The battery box of a patrol robot hangs on hooks under a sheet-aluminium tub, and one piece on the tub's right wall must lock it against sliding off sideways. Heights are from the tub's underside. The wall is 2.5 mm thick, aluminium 5052, flat from 6.5 mm up, with a rim standing out from 56 mm up. The box offers two M5 threaded posts, 7.1 mm across, side by side 24 mm apart and 59 mm down, whose ends are level with the wall's outer face. When the box is taken out along the floor, its top passes 68.7 mm down. Box and battery weigh 6.6 kg; allow 130 N sideways, for 2 g. Splashes and road salt; 150 a year.

A flat tab does the job, because wall and posts end in one plane. It is laser-cut from 4 mm 5052, the tub's own alloy, so it can be welded to the wall and coated with it.

- It reaches 28 mm up the wall for the weld and 66 mm down, which leaves 2.7 mm over the box on its way out. A foot 2 mm longer would leave only 0.7 mm, and a tab welded on 0.7 mm low would jam the box.
- It is 60 mm wide at the tub and narrows to 42 mm at the foot, as the bending moment falls.
- The worst section is at the weld's lower end, 66 mm above the screws: 130 N × 66 mm / (60 × 4² / 6) = 54 MPa. That is low enough even for 5052 softened by welding.
- The two holes are 5.8 mm for M5 screws, which are tightened to 2 N m only. The posts are 7.1 mm across, so their ends bear on a ring 0.65 mm wide, or 13.2 mm². At 2 N m an M5 screw pulls with about 2 kN: 152 MPa, where 5052-H32 yields at 193. At 4 N m it would be 304 MPa. Holes of 6.6 mm would leave only 5.4 mm², and 370 MPa even at 2 N m: the posts would sink in and the screws lose their grip.
- The 5.8 mm holes leave 0.4 mm of play each way, where 6.6 mm would give 0.8. So the tab is welded on while it is screwed to a gauge hung in the box's place, and the screws find their threads.

The part in CadQuery (millimetres):

```python
"""Box keeper."""

import cadquery as cq

TUB_Z = 167
KEEPER_W, KEEPER_T, KEEPER_TOP, KEEPER_Z, KEEPER_PITCH = 60, 4, 195, 108, 24

KEEPER_SCREWS = [(KEEPER_PITCH / 2, 0), (-KEEPER_PITCH / 2, 0)]


def make_box_keeper():
    """Welded to the tub's right wall; the box passes under it along the floor.
    The origin is midway between the screws, on the wall's outer face and 59 mm below the tub's underside; y points up and z outward.
    TUB_Z, KEEPER_TOP and KEEPER_Z are heights above the ground."""
    edge, foot = 9, 7  # beside and below the screws; the foot clears the outgoing box by 2.7
    return (
        cq.Workplane("XY")
        .polyline([
            (KEEPER_PITCH / 2 + edge, -foot),
            (KEEPER_W / 2, TUB_Z - KEEPER_Z),
            (KEEPER_W / 2, KEEPER_TOP - KEEPER_Z),
            (-KEEPER_W / 2, KEEPER_TOP - KEEPER_Z),
            (-KEEPER_W / 2, TUB_Z - KEEPER_Z),
            (-KEEPER_PITCH / 2 - edge, -foot),
        ])
        .close()
        .extrude(KEEPER_T)
        .edges("|Z").edges("<Y or >Y").fillet(6)
        .faces(">Z").workplane(origin=(0, 0, 0))
        .pushPoints(KEEPER_SCREWS)
        .hole(5.8)  # no wider: the posts, 7.1 across, bear on the holes' rims
    )


result = make_box_keeper()
```
